- Joins a fireplace's faceplate to its casing so that it can slide out 0 to 35 over the wall finish. One at each side, 2,400 a year.
- Datum: centre line, faceplate's back (y = 0, rearward positive), casing's underside. Millimetres; faceplate shown fully in.
- Faceplate openings end at x = ±490; the cheek is welded there.
- Casing guides: x = ±492.5, y = 1 to 21, cut away below z = 60 and from z = 796 to 824 for the heads of the grilles' screws. A ledge at z = 28 carries the weight; a header starts at z = 935.
- Springs hook on at x = ±481, y = 50, z = 108.5 and 850.5, and pull rearward with up to 60 N each.
- Doors pass inside between z = 217 and 749; keep that clear.
- Two grilles pivot on M8 screws at (y, z) = (10, 46) and (20, 810). Shut, their side plates (x = 486 to 488) need a stop at y = 48.

The cheek is guide, spring hook and grille bearing in one folded piece of 2 mm DC01. Its plate runs from x = 490 to 492, which leaves 0.5 mm to the guide. It is 46 mm deep, so with the faceplate 35 mm out, 10 mm still lies in the guide. It is 903 mm high, riding on the ledge and ending 4 mm under the header.

Two tabs, 140 mm long, fold inward at the springs' heights, above and below the doors. Their front faces at y = 48 also stop the grilles. With 60 N on a 9 mm lever, and only 30 mm of tab working, the bend sees about 27 MPa.

The pivot holes are 8.3 mm and are cut twice, mirrored about mid-height. One part, turned over, then fits both sides; two of its four pivot holes stay empty.

CAD program (CadQuery, mm):

```python
"""Face cheek, as fitted on the right. z = 0 is its mid-height, 479.5 above the casing's underside."""

import cadquery as cq

SHEET = 2
RIM = 28
OPENING = 490
LOWER_PIVOT = (10, 46)
UPPER_PIVOT = (20, 810)
GRILLE_HOLE = 8.3
CHEEK_H = 903
CHEEK_D = 50
CHEEK_TAB = 140
SPRING_X = 481
SPRING_DZ = 371
CHEEK_Z = RIM + CHEEK_H / 2

x, y = OPENING + SHEET, CHEEK_D
cheek = cq.Workplane("XY", origin=(OPENING, 0, 0)).box(
    SHEET, y - 2 * SHEET, CHEEK_H, centered=(False, False, True)
)

for s in (1, -1):
    tab = (
        cq.Workplane("XY", origin=(x, y, s * SPRING_DZ))
        .moveTo(-22, 0)
        .lineTo(-2 * SHEET, 0)
        .tangentArcPoint((2 * SHEET, -2 * SHEET))
        .lineTo(0, -3 * SHEET)
        .lineTo(-SHEET, -3 * SHEET)
        .lineTo(-SHEET, -2 * SHEET)
        .tangentArcPoint((-SHEET, SHEET))
        .lineTo(-22, -SHEET)
        .close()
        .extrude(CHEEK_TAB / 2, both=True)
    )
    cheek = cheek.union(tab)

spring_holes = (
    cq.Workplane("XZ", origin=(SPRING_X, y, 0))
    .pushPoints([(0, s * SPRING_DZ) for s in (1, -1)])
    .circle(4 / 2)
    .extrude(6, both=True)
)
pivot_holes = (
    cq.Workplane("YZ", origin=(x, 0, 0))
    .pushPoints([(at[0], s * (CHEEK_Z - at[1])) for s in (1, -1) for at in (LOWER_PIVOT, UPPER_PIVOT)])
    .circle(GRILLE_HOLE / 2)
    .extrude(6, both=True)
)

result = cheek.cut(spring_holes).cut(pivot_holes)
```
